Design the housing that joins the two end blocks of a ball-screw actuator, which lifts a camera boom, and that keeps hands off the screw from the side away from the boom. Take z along the screw from the foot pivot and y away from the boom. Both blocks are 102 mm wide with their backs at y 60; the lower ends at z 68 and the upper fills z 990 to 1,010. Both have M6 threads in their flanks at y 13 and 26, at z 45 and 1,000. A 94 mm wide nut block, with its back at y 54, travels between them; its fork comes in from the boom's side and reaches x ±48 and y 14. The foot's own fork stands outside the lower block up to z 16. Four M12 sensors must watch the nut block from one flank, at y 36 and z 107, 174, 896 and 963. The motor twists the unit with up to 9.6 N m. Six a year.

The fork needs one side open over the whole stroke, which leads to a channel, not a tube. One piece of 4 mm 5052-H32 is laser cut and folded twice into a U, 110 mm wide, 62 mm deep and 990 mm long, then painted black.

Its inside fits the 102 mm blocks. The walls then clear the nut block by 4 mm at each flank and 6 mm at the back, and the fork's ears by 3 mm. The channel starts at z 20, 4 mm past the foot's fork.

Two M6 screws in each flank at each end hold it, eight in all. A pair, not a single screw, keeps each block from rocking in the channel. Across walls 102 mm apart the motor's 9.6 N m is only 94 N at each flank, which is little for the screws. The U itself is soft in twist, because it is open: alone, it would wind by up to about 4° over the 955 mm between its screws. It doesn't have to carry the twist, since the two forks keep the lower block and the nut block from turning about the screw.

The four 12.2 mm sensor holes are cut in the flat sheet with the rest, so their spacing needs no setting up. The inside bend radius is 4 mm, equal to the sheet.

The model, in CadQuery:

```python
"""Actuator box."""

import cadquery as cq

CLEAR = {3: 3.4, 4: 4.5, 5: 5.5, 6: 6.6, 8: 9, 10: 11, 12: 13.5}  # ISO 273 medium
SKIN = 4

BOX_HALF, BOX_BACK, BOX_OPEN, BOX_FROM, BOX_TO = 55, 64, 2, 20, 1010
END_BLOCK = 20
BOX_SCREW_Z = (45, BOX_TO - END_BLOCK / 2)
BOX_SCREWS = [(y, z) for z in BOX_SCREW_Z for y in (13, 26)]
LIFT_SENSORS = [(36, z) for z in (107, 174, 896, 963)]

base = cq.Workplane("XY", origin=(0, BOX_OPEN, BOX_FROM))
inside = (
    base.box(2 * (BOX_HALF - SKIN), BOX_BACK - BOX_OPEN - SKIN, BOX_TO - BOX_FROM, centered=(True, False, False))
    .edges("|Z and >Y")
    .fillet(SKIN)
)
screws = cq.Workplane("YZ").pushPoints(BOX_SCREWS).circle(CLEAR[6] / 2).extrude(BOX_HALF, both=True)
sensors = cq.Workplane("YZ", origin=(-BOX_HALF, 0, 0)).pushPoints(LIFT_SENSORS).circle(12.2 / 2).extrude(SKIN)

box = (
    base.box(2 * BOX_HALF, BOX_BACK - BOX_OPEN, BOX_TO - BOX_FROM, centered=(True, False, False))
    .edges("|Z and >Y")
    .fillet(2 * SKIN)
    .cut(inside)
    .cut(screws)
    .cut(sensors)
)

result = box
```
